A servo motor's rotor core is stacked from sheets, 2.76 million a year. It is built as two cores of 23 mm, end to end.
- Magnets: ten round each core, flat underneath, 18 wide and 4 thick, glued on. Their crowns must lie on a 72 mm circle.
- Shaft: 36.08 mm, with a keyway 5 wide whose floor is 16 from the axis. It sets the angle of both cores.
- Stator: twelve slots, so the rotor cogs every 6°. To cancel this, the two rows of magnets must stand half a period apart.

The core passes 14.3 N m at peak and turns at up to 3,000 rpm. It starts and stops often, so spare weight is unwelcome. Outside and bore must run true to each other, because the gap to the stator is only 0.7 mm.

Half of 6° is 3°, and the obvious way is two different sheets. I use one: its ten flats lie 1.5° off the key tab. Turn one core over and its poles lie 1.5° off the other way, which makes 3° with a single die.

The sheet is 0.5 mm M400-50A. Bore, tab, holes and outline are cut in one stroke, so they run true to each other.

The flats lie 32 mm from the axis, which puts the 4 mm magnets on the 72 mm circle. Between two flats a rib stands 0.8 mm high and sets the magnets' places, with 0.05 of play on each side.

The bore is 36, so the shaft grips it by 0.08. The tab is 4.9 wide for the 5 mm keyway.

Ten holes of 6.5 mm take about 117 g out of the two cores. They lie under the middle of each pole, where little flux runs round the core.

CAD program (build123d, mm):

```python
"""Rotor lamination. The poles lie half the skew off the key tab, so the rear core, which is turned over, is offset by all of it."""

import math
from build123d import *

CORE_KEYWAY_W, CORE_KEYWAY_DEPTH, CORE_TAB_PLAY = 5, 2, 0.1  # clocks the rotor's sheets
CORE_SEAT_D = 36
SHEET_T = 0.5
POLES, SKEW, CORE_FLAT = 10, 3, 32
MAGNET_W = 18
POLE_RIB = 0.8
CORE_HOLE_PCD, CORE_HOLE_D = 49, 6.5


def polar(r, angle):
    return r * math.cos(math.radians(angle)), r * math.sin(math.radians(angle))


def ring_of(pcd, count, start=0):
    return [polar(pcd / 2, start + 360 * k / count) for k in range(count)]


def turned_by(points, angle):
    c, s = polar(1, angle)
    return [(x * c - y * s, x * s + y * c, *rest) for x, y, *rest in points]


def mirrored(half):
    """An outline from its half at y > 0."""
    return [*half, *[(x, -y, *rest) for x, y, *rest in reversed(half)]]


def lean(height, angle):
    return height * math.tan(math.radians(angle))


def bent(corners, closed=False):
    """Straight runs and tangent arcs through corners (point, radius)."""
    points, ends = [Vector(p) for p, _ in corners], []
    for k, (corner, (_, radius)) in enumerate(zip(points, corners)):
        come, go = (corner - points[k - 1]).normalized(), (points[(k + 1) % len(points)] - corner).normalized()
        back = lean(radius, come.get_angle(go) / 2)
        ends.append((corner - come * back, come, corner + go * back))
    edges = []
    for k, (start, come, end) in enumerate(ends):
        if (k or closed) and (start - ends[k - 1][2]).length > 1e-6:
            edges.append(Edge.make_line(ends[k - 1][2], start))
        if (end - start).length > 1e-6:
            edges.append(Edge.make_tangent_arc(start, come, end))
    return Wire(edges)


def outline(points, plane=Plane.XY):
    """A sketch through corners (x, y), or (x, y, radius)."""
    with BuildSketch(plane) as sketch:
        add(Face(bent([((x, y), sum(radius)) for x, y, *radius in points], closed=True)))
    return sketch.sketch


def circles(points, d, plane=Plane.XY):
    with BuildSketch(plane) as sketch:
        with Locations(*points):
            Circle(d / 2)
    return sketch.sketch


def core_outline():
    """Corners of a rotor lamination: a flat for each magnet, and a rib between two."""
    edge = MAGNET_W / 2 + 0.05
    pole = mirrored([(CORE_FLAT + POLE_RIB, edge, 0.3), (CORE_FLAT, edge)])[::-1]
    return [p for k in range(POLES) for p in turned_by(pole, 360 * k / POLES)]


tab = mirrored([(CORE_SEAT_D / 2 - CORE_KEYWAY_DEPTH + 0.3, (CORE_KEYWAY_W - CORE_TAB_PLAY) / 2, 0.3), (CORE_SEAT_D / 2 + 1, (CORE_KEYWAY_W - CORE_TAB_PLAY) / 2)])
with BuildPart() as sheet:
    extrude(outline(turned_by(core_outline(), -SKEW / 2)), SHEET_T)
    with BuildSketch():
        Circle(CORE_SEAT_D / 2)
        add(outline(tab), mode=Mode.SUBTRACT)
        add(circles(ring_of(CORE_HOLE_PCD, POLES, -SKEW / 2), CORE_HOLE_D))
    extrude(amount=SHEET_T, mode=Mode.SUBTRACT)

result = sheet.part
```
